This part closes the back of a robot's joint drive, presses its round circuit board (49.6 mm across) home and draws heat from the board's power switches. With the board's back as zero and X along the plug, the neighbours are: a flat plug 14 wide and 5.2 high that lies from X = 3 to 23 mm with its lead leaving outward (its half up to X = 12 is fixed on the board); switches 0.9 to 1.25 mm high on a field of 23 x 4 mm centred at X = -4.5, Y = -14.7 mm (Z points ahead, to the housing), under a soft pad 1 mm thick; the housing's end (50 to 56 mm across) 1 mm ahead of zero, with a 1.5 mm foam gasket to be squeezed by a third; and three M2 x 25 screws on a 45 mm circle (first at 60°), which need 3 mm of thread starting 19.3 mm ahead. The seat behind leaves 5.4 mm, the hall is dusty, and 56,000 are needed yearly.

Heat rules out plastic, so the cover is a shallow cup in A380, die-cast to size without any machining. It is 5.2 mm deep, flush with the plug, with floor and rim 1.5 mm thick.

Rim and three lugs end in one plane, at the board's back. The lugs press the board, and the rim stops 1 mm from the housing, which squeezes the gasket from 1.5 to 1 mm. The screw heads bear 2.7 mm behind the board and lie 0.5 mm below the outer face.

A pedestal of 23 x 4 mm rises from the floor to 1.75 mm from the board. Over switches of 0.9 to 1.25 mm this leaves 0.85 to 0.5 mm for the pad, so it is always squeezed.

The plug lies in a bay 14.6 mm wide that is open through the floor and at the rim. Bay, lugs and wells all lie along the die's pull, so the die needs no slides. Walls 1.2 mm thick beside the plug end 0.3 mm from the board, and silicone fills that gap. This alone doesn't keep the dust out: the walls begin only at X = 7.5 mm, so round the plug's inner end the floor's opening leaves a slit of over 0.4 mm into the cup, and across the bay's mouth no rim presses the gasket. Silicone must therefore also fill the gap round the plug's fixed half, against floor and walls, and bond the gasket to housing and board across the mouth.

CAD program (FreeCAD, mm):

```python
"""Small rear cover. Z counts from the drive's output face and points out of it: the board's back lies at Z = -46.8, the cover's outer face at Z = -52."""

import math
import FreeCAD as App
import Part
from FreeCAD import Vector

CLEAR = 2.4  # ISO 273, medium
HEAD = 3.8  # ISO 4762, M2
UP = Vector(0, 0, 1)


def spaced(count, first=0):
    return [first + k * 360 / count for k in range(count)]


def turned(profile):
    """The solid that an outline of (radius, z) makes about Z."""
    points = [Vector(x, 0, z) for x, z in profile]
    return Part.Face(Part.makePolygon(points + points[:1])).revolve(Vector(), UP, 360)


def rod(d, z0, z1, d1, x=0):
    return Part.makeCone(d / 2, d1 / 2, z1 - z0, Vector(x, 0, z0))


def rectangle(at, size, z, radius=0):
    (x, y), (wide, high) = at, size
    dx, dy = wide / 2 - radius, high / 2 - radius
    corners = [Vector(x + i * dx, y + j * dy, z) for i, j in ((1, 1), (-1, 1), (-1, -1), (1, -1))]
    if not radius:
        return Part.makePolygon(corners + corners[:1])
    arcs = [Part.makeCircle(radius, c, UP, 90 * k, 90 * k + 90) for k, c in enumerate(corners)]
    edges = []
    for k, arc in enumerate(arcs):
        edges += [Part.makeLine(arcs[k - 1].Vertexes[-1].Point, arc.Vertexes[0].Point), arc]
    return Part.Wire(edges)


def drafted(at, size, z, depth, taper, radius=0):
    """A block that goes down from z and widens by the taper on every side."""
    grow = depth * math.tan(math.radians(taper))
    wider = (size[0] + 2 * grow, size[1] + 2 * grow)
    top = rectangle(at, size, z, radius)
    bottom = rectangle(at, wider, z - depth, radius + grow if radius else 0)
    return Part.makeLoft([top, bottom], True, True)


# XT30 (2+2)
socket_wide = 14
socket_high = 5.2
socket_start = 3
socket_fixed = 9

d = 56
length = 52
core = -27.5
tie_long = 25
tie_grip = 3
tie_circle = 45
rim = -46.8

TIES = spaced(3, 60)
# Bay of the plug, in the rear cover; its walls and the socket are bedded in silicone on the varnished board
BAY_PLAY = 0.3
BAY_WALL = 1.2
BAY_GAP = 0.3
COVER_WALL = 1.5
GAP_PAD_OVER = 1.75  # the pad's back, from the board; it takes the heat of a board's bridge to the cover, and is drawn unsqueezed
# where the pad lies on the board
BRIDGE_SIZE = (23, 4)
BRIDGE_AT = (-4.5, 14.7)

tie_seat = core + tie_grip - tie_long


def at_ties(shape):
    return [shape.rotated(Vector(), UP, a) for a in TIES]


# A shallow cup. Its three lugs press board, spacers and stator home, and its rim squeezes the gasket.
r = d / 2
inside = COVER_WALL - length
head = HEAD + 0.4

outside = turned([(0, -length), (r - 0.9, -length), (r - 0.1, 0.8 - length), (r, rim), (0, rim)])
for hole in at_ties(rod(CLEAR + 0.1, -length, rim, CLEAR, tie_circle / 2)):
    outside = outside.cut(hole)
for hole in at_ties(rod(head + 0.2, -length, tie_seat, head, tie_circle / 2)):
    outside = outside.cut(hole)
bay = drafted((r, 0), (2 * (r - socket_start + BAY_PLAY), socket_wide + 2 * BAY_PLAY),
              rim, socket_high + 1, 2)
outside = outside.cut(bay)

room = rod(d - 2 * COVER_WALL - 0.4, inside, rim + 1, d - 2 * COVER_WALL)
for lug in at_ties(rod(head + 4.6, inside - 1, rim + 2, head + 4.2, tie_circle / 2)):
    room = room.cut(lug)
# walls of the plug's bay
walls = drafted((r, 0), (2 * (r - socket_start) - socket_fixed, socket_wide + 2 * (BAY_PLAY + BAY_WALL)),
                rim - BAY_GAP, socket_high, 3)
room = room.cut(walls)
# pedestal over the bridge
pedestal = drafted((BRIDGE_AT[0], -BRIDGE_AT[1]), BRIDGE_SIZE, rim - GAP_PAD_OVER, socket_high, 3, radius=1)
room = room.cut(pedestal)

result = outside.cut(room)
Part.show(result)
```
